One motor drives both sides of a laser engraver's gantry, and this shaft takes the drive across to the far side. Measure from its motor end.

- 0 to 8.5 mm: a clamp coupler with a 5 mm bore. The shaft must be able to lock there at any angle.
- 413.5 to 420.5 mm: the hub of a toothed pulley, 5 mm bore, with two M3 set screws at 90° to each other, centred at 417 mm.
- 421.2 to 425.2 mm: a ball bearing's inner ring, 5 mm bore, glued on.

In normal work it carries 32 Nmm, and 300 Nmm if the motor stalls. The pulley's pitch radius is 6.37 mm, and the belt there may lag the near side by 0.05 mm at most in normal work. Smoke and dust settle on it. Yearly quantity: 20,000.

Stiffness matters more than strength. A 4.98 mm steel shaft twists 32 x 408 / (77,000 x 60) = 0.003 rad between coupler and pulley, which is 0.02 mm at the belt. At stall the shear stress is only 16 x 300 / (π x 4.98³) = 12 MPa.

I use stainless steel 304, which needs no plating that would change the fit. Drawn bar is sawn to 425 mm, which ends 0.2 mm inside the bearing's outer face, and ground centreless to 4.98 mm. That gives 0.02 mm of play in the 5 mm bores.

One flat, 2 mm from the axis and 7 mm long, is milled at 417 mm. It takes one of the pulley's set screws, so the pulley can't creep round, and the other screw bears on the round. The flat ends 0.7 mm before the bearing, whose ring sits on a full diameter. The coupler's end stays round, so it can be clamped at any angle.

The model, in FreeCAD:

```python
"""Cross shaft. A flat for the pulley; the coupler's end is round, so that the gantry can be squared before it is clamped."""

import FreeCAD as App
import Part
from FreeCAD import Vector

WIDTH = 445
RAIL = 20
RAIL_X = (WIDTH - RAIL) / 2
PLATE_T = 3
SPACER_L = 7
BEARING_W = 5
SHIM_T = 1
WHEEL_W = 2 * BEARING_W + SHIM_T
WHEEL_MID = PLATE_T + SPACER_L + WHEEL_W / 2
MOTOR_SHAFT = 30
SHAFT_D, SHAFT_PLAY, SHAFT_FLAT, FLAT_L = 5, 0.02, 2, 7
PULLEY_W = 8
HUB_L = 7
HUB_AT = -(PULLEY_W + HUB_L) / 2
PLATE_X = RAIL_X + WHEEL_MID
SHAFT_FROM = MOTOR_SHAFT + 1
SHAFT_L = 2 * PLATE_X - SHAFT_FROM

FLAT_AT = SHAFT_L - WHEEL_MID - HUB_AT

flat = Part.makeBox(2, SHAFT_D, FLAT_L, Vector(SHAFT_FLAT, -SHAFT_D / 2, FLAT_AT - FLAT_L / 2))

result = Part.makeCylinder((SHAFT_D - SHAFT_PLAY) / 2, SHAFT_L).cut(flat)
Part.show(result)
```
